Six motor leads rise from a housing's flat top and must turn into the solder cups of a receptacle above. This piece encloses them. Datum: the housing top under the receptacle's axis, x forward.

- Lead opening 16 × 10 mm, centred at x = -17; the lip of its rubber grommet is 17.4 × 11.4 mm and stands 1 mm high.
- M4 earth screw at (-5.5, 11), standing 5.4 mm high, inside.
- Threads in the housing: M3 at (-23.7, ±13), blind; M3 at (11, ±6.5), open to the winding, so their screws must lie in the dry.
- Receptacle: 38 mm square base, M3 screws on a 29.4 mm square; body 28.6 mm across, cups reaching 10 mm below the base.
- Flat top 48 mm wide, ending at x = -32; at most 40 mm high.
- IP67 at both joints; receptacle and housing must be joined electrically.
- The plug is screwed on by hand.
- 12,000 needed yearly.

The leads need a hollow with screw bosses at its corners, a floor and a side duct. Die-cast A380 gives all of these in one piece, and conducts. Only the foot and the top land are faced, then the holes drilled and tapped.

At 28 mm high, with a 0.8 mm gasket above, about 19 mm remain between the cups and the foot for the leads to bend. The well is cross-shaped, which leaves a boss in each corner for the receptacle's blind threads. Its walls are about 3 mm at the top. A duct at the rear covers the lead opening.

Forward of x = 6 a 3 mm floor takes two screws whose heads lie inside, in the dry. The other two sit on an outside ledge 5.4 mm high, over the blind holes.

Pads 5 mm across and 0.4 mm high surround the screws under the foot. They limit the squeeze of a 0.5 mm gasket and, left bare, earth the pedestal on the housing.

The part in FreeCAD (millimetres):

```python
"""Power pedestal. The foot's face is z = 0; the housing top, on which its pads stand, is z = -0.4."""

import FreeCAD as App
import Part
from FreeCAD import Vector
from math import radians, sqrt, tan

STOCK, LAND_STOCK = 0.5, 0.7  # left on a casting where it is machined, and on a gasket land with stops
DRAFT, CORE_DRAFT = 1, 2
PITCH = {3: 0.5, 4: 0.7, 5: 0.8, 6: 1}
CLEARANCE = {3: 3.4, 4: 4.5, 5: 5.5, 6: 6.6}
THIN_GASKET = 0.5
SQUEEZED = 0.8
STOP_D = 5
LOW_STOP = THIN_GASKET * SQUEEZED
FRAME = 130
BASE_SCREWS = 29.4
BASE_TAP = 6.6
PEDESTAL_H, PEDESTAL_DRAFT, DUCT_H, LEDGE_H = 28, 1.5, 26.5, 5.4
PEDESTAL_TOWER, PEDESTAL_STEP, PEDESTAL_DUCT, PEDESTAL_FOOT = (-17.8, 20.4, 40.4), (-20.2, 0, 36.4), (-28.7, 0, 16.8), (-29.2, 20.4, 40.4)
PEDESTAL_ROOM, DUCT_ROOM, DUCT_ROOF, FLOOR_FROM, FLOOR_T = (33, 22.6), (-26, -10, 11.6), 2.2, 6, 3
LEDGE_SCREW, FLOOR_SCREW = (-23.7, 13), (11, 6.5)


def square_of(pitch, x=0, y=0):
    return [(x + i * pitch / 2, y + j * pitch / 2) for i, j in ((-1, -1), (1, -1), (1, 1), (-1, 1))]


def pair_of(point):
    return [(point[0], -point[1]), point]


def lean(length, angle=DRAFT):
    return length * tan(radians(angle))


FOOT_SCREWS = pair_of(LEDGE_SCREW) + pair_of(FLOOR_SCREW)


def tapped_hole(d, depth):
    """A blind thread down from z = 0, drilled three pitches deeper."""
    core, drilled = (d - PITCH[d]) / 2, depth + 3 * PITCH[d]
    steps = [(0, 0), (d / 2, 0), (d / 2, depth), (core, depth), (core, drilled), (0, drilled + lean(core, 20)), (0, 0)]
    section = Part.Face(Part.makePolygon([Vector(r, 0, -z) for r, z in steps]))
    return section.revolve(Vector(0, 0, 0), Vector(0, 0, 1), 360)


def drafted(points, radius, z, height, angle):
    """A solid on a counterclockwise outline with rounded square corners, which narrows from z to z + height."""
    corners = [Vector(x, y, 0) for x, y in points]
    inset = lean(abs(height), angle)
    bends, faces = [], []
    for k, corner in enumerate(corners):
        before = (corner - corners[k - 1]).normalize()
        after = (corners[(k + 1) % len(corners)] - corner).normalize()
        turn = before.cross(after).z  # 1 at an outer corner, -1 at an inner one
        centre = corner + (after - before) * radius
        bend = []
        for level, inward in ((z, 0), (z + height, inset)):
            c = Vector(centre.x, centre.y, level)
            r = radius - turn * inward
            bend.append((c - after * r, c + (before - after) * (r / sqrt(2)), c + before * r))
        bends.append(bend)
        faces.append(Part.makeLine(bend[0][0], bend[1][0]).revolve(centre, Vector(0, 0, turn), 90))
    sides = list(zip(bends, bends[1:] + bends[:1]))
    for a, b in sides:
        faces.append(Part.Face(Part.makePolygon([a[0][2], b[0][0], b[1][0], a[1][2], a[0][2]])))
    for end in (0, 1):
        edges = []
        for a, b in sides:
            edges.append(Part.Arc(*a[end]).toShape())
            edges.append(Part.makeLine(a[end][2], b[end][0]))
        faces.append(Part.Face(Part.Wire(edges)))
    return Part.Solid(Part.Shell(faces))


def cross_room(length, width):
    """A square room that leaves a screw boss in each corner."""
    a, b = length / 2, width / 2
    return [(a, -b), (a, b), (b, b), (b, a), (-b, a), (-b, b), (-a, b), (-a, -b), (-b, -b), (-b, -a), (b, -a), (b, -b)]


def oblong(rear, front, width):
    return [(rear, -width / 2), (front, -width / 2), (front, width / 2), (rear, width / 2)]


def edges_at(shape, z):
    return [e for e in shape.Edges if abs(e.BoundBox.ZMin - z) < 1e-3 and abs(e.BoundBox.ZMax - z) < 1e-3]


def pedestal_room():
    """The well under the receptacle, open to the housing behind a floor for two screws"""
    top = PEDESTAL_H + STOCK
    room = drafted(cross_room(*PEDESTAL_ROOM), 2, top, -top - LAND_STOCK, CORE_DRAFT)
    floor = drafted(oblong(FLOOR_FROM, FRAME, FRAME), 1.5, -LAND_STOCK, FLOOR_T + LAND_STOCK, 2 * CORE_DRAFT)
    return room.cut(floor)


def duct_room():
    room = drafted(oblong(*DUCT_ROOM), 2.5, -LAND_STOCK, DUCT_H - DUCT_ROOF + LAND_STOCK, CORE_DRAFT)
    return room.makeFillet(1, edges_at(room, DUCT_H - DUCT_ROOF))


def pedestal_casting():
    casting = drafted(oblong(*PEDESTAL_FOOT), 1.5, -LAND_STOCK, LEDGE_H + LAND_STOCK, PEDESTAL_DRAFT)
    for outline in (PEDESTAL_TOWER, PEDESTAL_STEP):
        block = drafted(oblong(*outline), 1.5, -LAND_STOCK, LAND_STOCK + PEDESTAL_H + STOCK, PEDESTAL_DRAFT)
        casting = casting.fuse(block).removeSplitter()
    duct = drafted(oblong(*PEDESTAL_DUCT), 1.5, -LAND_STOCK, DUCT_H + LAND_STOCK, PEDESTAL_DRAFT)
    duct = duct.makeFillet(0.6, edges_at(duct, DUCT_H))
    casting = casting.fuse(duct).removeSplitter()
    return casting.cut(pedestal_room()).cut(duct_room())


pedestal = pedestal_casting()
pedestal = pedestal.common(Part.makeBox(FRAME, FRAME, PEDESTAL_H, Vector(-FRAME / 2, -FRAME / 2, 0)))
# the stops are bare and earth the pedestal on the housing
stops = [Part.makeCylinder(STOP_D / 2, LOW_STOP, Vector(x, y, -LOW_STOP)) for x, y in FOOT_SCREWS]
pedestal = pedestal.multiFuse(stops).removeSplitter()
for x, y in FOOT_SCREWS:
    pedestal = pedestal.cut(Part.makeCylinder(CLEARANCE[3] / 2, PEDESTAL_H + 2, Vector(x, y, -1)))
for x, y in square_of(BASE_SCREWS):
    pedestal = pedestal.cut(tapped_hole(3, BASE_TAP).translated(Vector(x, y, PEDESTAL_H)))

result = pedestal.removeSplitter()
Part.show(result)
```
